Scrap from a floor-standing cable stripping machine falls into a bin 266 mm wide and 540 mm long, which the operator draws out through the front of the cabinet; two of these parts, one a side, carry the bin and keep it straight. Measured from the cabinet's front, each can rest on two level cross tubes, 31.75 mm wide, that start at 22 and 179 mm, and can be held at its rear end by a partition at 587.6 mm, while the shut door reaches 17 mm back and the shut bin starts at 47.6 mm. A full bin weighs up to 30 kg and slides in and out daily among loose braid, and 300 parts are needed a year.

The part has to be a shelf and a side guide at once, so I use steel angle, 25.4 x 25.4 x 3 mm, sawn to 557.6 mm and welded in. The flat leg lies under the bin. The upright leg stands 1 mm beside it, which lets the bin slide but not wander.

Behind the second tube the runner spans 377 mm to the partition. Half of a 30 kg bin is 150 N, of which 105 N falls on this span: 105 x 377 / 8 = 4950 N mm, or under 15 MPa in the angle. A flat strip of the same 25.4 x 3 mm would sag up to 6 mm there, so the upright leg is needed for stiffness too.

The front end lies at 30 mm, on the first tube and 13 mm behind the door. With no holes or notches, the same piece serves left and right when turned end for end.

CAD program (build123d, mm):

```python
"""Bin runner: z along it from one end, x toward the bin, y up. On the right side z = 0 is the front end, 30 mm behind the cabinet's front; on the left side it is the end at the partition."""

from build123d import *

SHEET = 1.52
TUBE = 31.75
CAB_L = 1210
CAB_R = 22
POST_YS = (CAB_R + TUBE / 2, CAB_L / 2, CAB_L - CAB_R - TUBE / 2)
PARTITION_Y = POST_YS[1] - TUBE / 2 - SHEET
RUNNER = 25.4
RUNNER_T = 3
RUNNER_Y = CAB_R + 8
UP = (0, 0, 1)
BACK = (0, 1, 0)
RIGHT = (1, 0, 0)


def outline(*corners):
    """A sketch through corners (u, v), or (u, v, radius) where they are rounded."""
    with BuildSketch() as sketch:
        Polygon(*[c[:2] for c in corners], align=None)
        for u, v, radius in (c for c in corners if len(c) > 2):
            fillet(sketch.vertices().sort_by_distance((u, v, 0))[0], radius)
    return sketch.sketch


def prism(sketch, axis, start, end, mode=Mode.ADD):
    """Extrudes a sketch along x (drawn in y, z), y (drawn in x, z) or z."""
    plane, way = {"x": (Plane.YZ.offset(start), RIGHT), "y": (Plane.XZ.offset(-start), BACK), "z": (Plane.XY.offset(start), UP)}[axis]
    extrude(plane * sketch, amount=end - start, dir=way, mode=mode)


with BuildPart() as runner:
    prism(outline((0, 0), (RUNNER, 0), (RUNNER, RUNNER_T), (RUNNER_T, RUNNER_T), (RUNNER_T, RUNNER), (0, RUNNER)), "z", 0, PARTITION_Y - RUNNER_Y)

result = runner.part
```
